Four of these suction cups hold a 200 kg glass sheet, often wet, on a lifter; 1,200 are needed a year. The cup lies against a flat 180 mm aluminium seat and is held by a 136 mm disc, 6 mm thick, on four 10 mm spacers at (±30, ±48) mm that leave a 5 mm gap. Air is drawn through a port in the seat at (0, 55). If two cups fail, each of the others must still hold 981 N along upright glass at -60 kPa, with friction taken as 0.5. The narrowest sheet is 350 mm wide, and at -80 kPa the glass must stay clear of the disc.

With friction 0.5, 981 N needs a 204 mm circle at -60 kPa. Wet glass may grip less, so I go to a 280 mm lip. Its 275 mm inside gives 3.56 kN, enough down to a friction of 0.28, and it still fits the 350 mm strip.

The cup is moulded in NBR with a 5 mm web, to suit the spacers. A thin skirt reaches 38 mm forward, so the lip seals first. The glass then rests on a ring 24 mm deep, backed by the seat and 13 mm clear of the disc. At -80 kPa the ring carries 4.8 kN on about 69 cm², or 0.7 MPa. Two ribs outside it add grip.

Six grooves cut ring and ribs, so the vacuum reaches the lip. A 1 mm bead on the back seals round all the holes. There are two port holes, at (0, ±55), so the cup fits either way round.

CAD program (CadQuery, mm):

```python
"""Cup."""

import math

import cadquery as cq

CUP_D, CUP_DEEP, CUP_WEB, CUP_RINGS = 280, 38, 5, ((97, 29), (117, 33))  # ribs that grip the glass (radius, depth)
SEAT_D = 180
SEAT_PORT_Y = 55
CUP_PORTS, CUP_PORT_D = [(0, SEAT_PORT_Y), (0, -SEAT_PORT_Y)], 12  # rubber and disc leave the port open either way round
SEAT_RIBS = (30, 54)
SEAT_SCREW_Y = 48
SEAT_SCREWS = [(i * SEAT_RIBS[0], j * SEAT_SCREW_Y) for i in (-1, 1) for j in (-1, 1)]
DISC_SPACER_D = 10
BEAD_R, BEAD_H = 65, 1  # seals round all the cup's holes; drawn free, it is squeezed by a sixth
PAD_R0, PAD_R1, PAD_DEEP, PAD_GROOVE = 69, 88, 24, 4  # the glass bears on this ring, which the seat backs


def cup_outside():
    """The skirt's back, from the seat to the lip."""
    return ((SEAT_D / 2, 0), (CUP_D / 2 - 19, -12), (CUP_D / 2, -CUP_DEEP))


lip, heel = (CUP_D / 2 - 2.5, -CUP_DEEP), (SEAT_D / 2 - 1, -CUP_WEB)
start, middle, end = cup_outside()

# the section as a thin slice, whose face is then revolved
section = (
    cq.Workplane("XZ")
    .moveTo(*start)
    .threePointArc(middle, end)
    .lineTo(*lip)
    .threePointArc((CUP_D / 2 - 22, -16.5), heel)
    .lineTo(0, -CUP_WEB)
    .lineTo(0, 0)
    .close()
    .extrude(1)
    .polyline([(PAD_R1, -CUP_WEB), (PAD_R0, -CUP_WEB), (PAD_R0 + 2, -PAD_DEEP), (PAD_R1 - 2, -PAD_DEEP)])
    .close()
    .extrude(1)
    .polyline([(BEAD_R - 1.5, 0), (BEAD_R + 1.5, 0), (BEAD_R + 0.5, BEAD_H), (BEAD_R - 0.5, BEAD_H)])
    .close()
    .extrude(1)
)
for (radius, deep), root in zip(CUP_RINGS, (-4, -12)):
    section = (
        section.polyline([(radius - 3, root), (radius - 1.5, -deep), (radius + 1.5, -deep), (radius + 3, root)])
        .close()
        .extrude(1)
    )
section = (
    section.edges("|Y")
    .filter(lambda e: any(1.6 < abs(e.Center().x - radius) < 3 for radius, _ in CUP_RINGS))
    .fillet(1.5)
)
cup = section.faces(">Y").wires().toPending().revolve(360, (0, 0, 0), (0, 1, 0), combine=False)

# the vacuum passes pad and ribs here, out to the lip
groove_l, groove_w = CUP_RINGS[-1][0] + 6 - PAD_R0, 1.5 * PAD_GROOVE
groove_h = CUP_DEEP - PAD_DEEP + PAD_GROOVE
flare = 2 * groove_h * math.tan(math.radians(8))
groove = (
    cq.Workplane("XY", origin=(PAD_R0 - 2 + groove_l / 2, 0, PAD_GROOVE - PAD_DEEP))
    .rect(groove_l, groove_w)
    .workplane(offset=-groove_h)
    .rect(groove_l + flare, groove_w + flare)
    .loft(ruled=True)
)
for i in range(6):
    cup = cup.cut(groove.rotate((0, 0, 0), (0, 0, 1), 60 * i))

cup = (
    cup.copyWorkplane(cq.Workplane("XY"))
    .pushPoints(SEAT_SCREWS)
    .hole(DISC_SPACER_D + 0.5)
    .pushPoints(CUP_PORTS)
    .hole(CUP_PORT_D)
)

result = cup
```
